Shelf rails in an incubator chamber hook onto four vertical supports on the side walls, and users move them without tools. This is one support.

- Two bushes with M4 threads stand on the wall, 6 mm in diameter and 8 mm tall. The upper is 488 mm above the lower, which is the datum.
- The wall is flat from 14 mm below the lower bush to 6 mm above the upper.
- The rails lie against the support's face, 9 mm off the wall.
- Each rail end has a hook 1.5 mm thick and 7.2 mm tall over its two barbs, with a neck of 4.2 mm. It reaches 7 mm behind that face, its barbs start 1.5 mm behind it, and it must catch whether pressed down or lifted.
- The lowest hook enters 26 mm above the datum; the others follow upward in steps of 40 mm or less.
- Load: 60 N down per hook.
- Warm, damp air to 65 °C, and 70% ethanol.
- 8,000 a year.

The hooks need a hollow behind the face, so I use a top hat of 1 mm stainless 304, 24 mm wide and 9 deep, with 12 mm brims flat on the wall. Its crown rests on the ends of the 8 mm bushes, so the two screws can't crush it. The hook's tip ends 2 mm from the wall.

Round 8 mm holes let the 7.2 mm hook in. Once the rail drops, the neck sits on the hole's lower edge with a barb behind it; lifted, the upper barb catches instead. The edge bears 60 N on 1.5 x 1 mm, 40 MPa, which soft 304 stands easily.

Sixteen holes at 30 mm pitch run from 26 to 476 mm above the lower bush. The length is 508 mm, all of the flat wall. With so many like holes the turret punch is the right machine, using standard round tools, and the brake then folds the hat. Polishing makes it easy to wipe.

CAD program (build123d, mm):

```python
"""Upright: y runs up from its middle, with the lower bush at y = -240; z runs out from the wall.
ROOM_Z, UPRIGHT_SCREWS and FIRST_HOLE are heights above the bench that the incubator stands on."""

from build123d import *

SHEET = 1
ROOM_H = 568
ROOM_R = 30
ROOM_Z = 462
UPRIGHT_L = ROOM_H - 2 * ROOM_R
UPRIGHT_W = 24
UPRIGHT_D = 9
UPRIGHT_SCREWS = (222, 710)
HOLE_D, HOLE_PITCH, HOLE_COUNT, FIRST_HOLE = 8, 30, 16, 248


def bent(t, r, *corners):
    """Section of bent sheet: one face runs through the corners, the metal lies to its left; r inside the bends."""
    face = [Vector(c) for c in corners]
    left = [(b - a).normalized().rotate(Axis.Z, 90) for a, b in zip(face, face[1:])]
    back = [p + (m + n) * t / (1 + m.dot(n)) for p, m, n in zip(face, [left[0], *left], [*left, left[-1]])]
    with BuildSketch() as section:
        Polygon(*face, *reversed(back), align=None)
        for k, radius in enumerate(r if isinstance(r, tuple) else [r] * (len(face) - 2), 1):
            inside, outside = (back[k], face[k]) if left[k - 1].cross(left[k]).Z > 0 else (face[k], back[k])
            fillet(section.vertices().sort_by_distance(inside)[0], radius)
            fillet(section.vertices().sort_by_distance(outside)[0], radius + t)
    return section.sketch


def hat(width, height, brim, length):
    """A top-hat section along y, its brims on z = 0."""
    a = width / 2
    with BuildPart() as section:
        with BuildSketch(Plane.XZ):
            add(bent(SHEET, SHEET, (a + brim, SHEET), (a, SHEET), (a, height), (-a, height), (-a, SHEET), (-a - brim, SHEET)))
        extrude(amount=length / 2, both=True)
    return section.part


with BuildPart() as upright:
    add(hat(UPRIGHT_W, UPRIGHT_D, 12, UPRIGHT_L))
    with Locations(*[(0, FIRST_HOLE - ROOM_Z + k * HOLE_PITCH) for k in range(HOLE_COUNT)]):
        Hole(HOLE_D / 2)
    with Locations(*[(0, z - ROOM_Z) for z in UPRIGHT_SCREWS]):
        Hole(2.25)

result = upright.part
```
